The lower face of a robot hand's palm, 160 mm across, carries the turning roots of its fingers. Heights run down from the palm's middle plane, and angles counter-clockwise from straight ahead, seen from above. Six stations lie at 71 mm radius, at ±22.5°, ±67.5° and ±112.5°. Each takes a servo horn 16 mm across whose face is at 14.5 mm, with four 1.6 mm holes on a 12 mm circle and a central recess 5 mm wide and 1.5 mm deep. Four 5 mm hexagonal posts end at 16 mm, on 40 mm radius at 0°, 135°, 180° and 315°; a circuit board at 10 mm has M2.5 holes on the same radius at 45°, 90°, 225° and 270°. Its screws run in heat-set inserts, 4 mm long and made for 3.5 mm holes, pressed in from the plate's outer face. A coupling block rests at 16 mm, with two 7.1 mm holes 72 mm behind the centre and 17 mm to each side, and M2.5 threads 60 mm behind and 25 mm to each side. Each finger brings 35 N sideways and 0.92 N m of twist. Five a year.

Everything stands on one side, so the plate prints flat on its outer face. It is solid PETG, 3 mm thick.

The horns sit 1.5 mm above the plate's inner face, on octagonal pads of that height. A 4.9 mm spigot, 1.1 mm high, centres each horn, so its screws need not locate it. The twist puts 0.92 / (4 × 0.006) = 38 N on each screw. The screw holes are drilled to 2.2 mm after printing.

A 3 mm plate alone would be soft at the rim. Ribs 6 mm wide and 3 mm high run inward from the pads to an octagonal ring that passes the posts. Hexagonal sockets, 5.1 mm across flats, locate the posts and stop them turning as their screws are tightened. Four 6 mm bosses lift the board to its height. Two 7 mm studs key the coupling block, so its shear does not rest on the screws.

The part in build123d (millimetres):

```python
"""Lower plate. Carries the servo horns on pads with a spigot; ribs lead their load to the posts.
z = 0 is the outer face, 19 mm below the palm's middle plane; z points up and x straight ahead."""

from math import cos, hypot, pi, radians, sin
from build123d import *

PALM_D, PLATE_T, PLATE_GAP = 160, 3, 32
INNER = PLATE_GAP / 2
STATION_R, STATION_COUNT, FIRST_STATION = 71, 8, -157.5
STATIONS = [FIRST_STATION + k * 360 / STATION_COUNT for k in range(STATION_COUNT)]
DOCK_STATIONS, FINGER_STATIONS = [STATIONS[0], STATIONS[-1]], STATIONS[1:-1]
POST_R = 40
POST_AF = 5
POST_BOSS_AF = 10  # each end of a post stands in a hexagonal socket
POST_ANGLES, BOARD_ANGLES = [0, 135, 180, 315], [45, 90, 225, 270]
RIB_W, RIB_H, RIM_BREAK = 6, 3, 0.5
KEY_X, KEY_Y, KEY_D, KEY_L = -72, 17, 7, 2.5  # studs that key the plate to the coupling block
CLEAR = {1.6: 1.8, 2: 2.2, 2.5: 2.7, 3: 3.4, 4: 4.5, 5: 5.5, 6: 6.6}  # clearance holes by thread
LEAD_IN = 0.4
PILOT_PLAY = 0.1
HORN_Y = 14.5
HORN_PCD = 12
HORN_RECESS_D = 5
PAD_AF, PAD_H, SPIGOT_L = 16.4, INNER - HORN_Y, 1.1  # seat of each servo horn
BOARD_BOSS_D, BOARD_BOSS_H, BOARD_INSERT_D = 7, 6, 3.5
UP = (Align.CENTER, Align.CENTER, Align.MIN)
SIDES = (1, -1)


def polar(radius, angle, z=0):
    return radius * cos(radians(angle)), radius * sin(radians(angle)), z


def bore(d, depth):
    """Cutter for a flat-bottomed hole below its place."""
    return Solid.make_cylinder(d / 2, depth, Plane.XY.offset(-depth))


def cut(tool, *places):
    """Takes the cutter out of the part that is being built, at each place."""
    add([place * tool for place in places], mode=Mode.SUBTRACT)


HORN_HOLES = [polar(HORN_PCD / 2, a)[:2] for a in (0, 90, 180, 270)]
KEYS = [(KEY_X, side * KEY_Y) for side in SIDES]


def around(radius, angles):
    return [polar(radius, a)[:2] for a in angles]


def horn_holes(stations):
    return [tuple((Rot(0, 0, a) * Pos(STATION_R + x, y)).position)[:2] for a in stations for x, y in HORN_HOLES]


def plate_blank():
    """Disc with the keys for the coupling block; z = 0 is its outer face."""
    with BuildPart() as blank:
        Cylinder(PALM_D / 2, PLATE_T, align=UP)
        chamfer(blank.edges().group_by(Axis.Z)[0], RIM_BREAK)
        with Locations([(*at, PLATE_T) for at in KEYS]):
            Cylinder(KEY_D / 2, KEY_L, align=UP)
        chamfer(blank.edges().group_by(Axis.Z)[-1], LEAD_IN)
    return blank.part


def post_sockets(angles):
    """Bosses whose hexagonal sockets locate the posts and keep them from turning."""
    with BuildPart(mode=Mode.PRIVATE) as boss:
        with BuildSketch():
            RegularPolygon(POST_BOSS_AF / 2, 6, major_radius=False)
        extrude(amount=-RIB_H)
    with BuildPart(mode=Mode.PRIVATE) as socket:
        with BuildSketch():
            RegularPolygon((POST_AF + PILOT_PLAY) / 2, 6, major_radius=False)
        extrude(amount=-RIB_H)
        with BuildSketch():
            RegularPolygon((POST_AF + PILOT_PLAY) / 2 + LEAD_IN, 6, major_radius=False)
        extrude(amount=-LEAD_IN, taper=45)
    spots = [Rot(0, 0, angle) * Pos(POST_R, 0, PLATE_T + RIB_H) for angle in angles]
    add([spot * boss.part for spot in spots])
    cut(socket.part + bore(CLEAR[2.5], PLATE_T + RIB_H), *spots)


PIVOT_HOLES = around(STATION_R, FINGER_STATIONS)
LOWER_SCREW_HOLES = around(STATION_R - HORN_PCD / 2, DOCK_STATIONS)
SPARE_HOLES = [at for at in horn_holes(DOCK_STATIONS) if hypot(*at) > STATION_R]

rib_start, rib_end = POST_R * cos(pi / STATION_COUNT), STATION_R - PAD_AF / 2 - 0.5
with BuildPart() as plate:
    add(plate_blank())
    with BuildSketch(Plane.XY.offset(PLATE_T)):
        RegularPolygon(rib_start + RIB_W / 2, STATION_COUNT, major_radius=False)
        RegularPolygon(rib_start - RIB_W / 2, STATION_COUNT, major_radius=False, mode=Mode.SUBTRACT)
    extrude(amount=RIB_H)
    for angle in FINGER_STATIONS:
        with BuildSketch(Plane((0, 0, PLATE_T), x_dir=polar(1, angle), z_dir=polar(1, angle - 90))):
            Polygon((rib_start, 0), (STATION_R, 0), (STATION_R, PAD_H), (rib_end, PAD_H), (rib_end - RIB_H + PAD_H, RIB_H), (rib_start, RIB_H), align=None)
        extrude(amount=RIB_W / 2, both=True)
    with BuildSketch(Plane.XY.offset(PLATE_T)):
        with Locations(PIVOT_HOLES):
            RegularPolygon(PAD_AF / 2, STATION_COUNT, major_radius=False)
    extrude(amount=PAD_H)
    with Locations([(*at, PLATE_T) for at in PIVOT_HOLES]):
        Cylinder((HORN_RECESS_D - PILOT_PLAY) / 2, PAD_H + SPIGOT_L, align=UP)
    chamfer(plate.edges().filter_by(GeomType.CIRCLE).filter_by(lambda edge: edge.radius < HORN_RECESS_D / 2).group_by(Axis.Z)[-1], 0.3)
    post_sockets(POST_ANGLES)
    with Locations([(*at, PLATE_T) for at in around(POST_R, BOARD_ANGLES)]):
        Cylinder(BOARD_BOSS_D / 2, BOARD_BOSS_H, align=UP)
    for spots, d in ((around(POST_R, BOARD_ANGLES), BOARD_INSERT_D), (horn_holes(FINGER_STATIONS) + SPARE_HOLES, CLEAR[2]), (LOWER_SCREW_HOLES, CLEAR[2.5])):
        with Locations(spots):
            Hole(d / 2)

result = plate.part
```
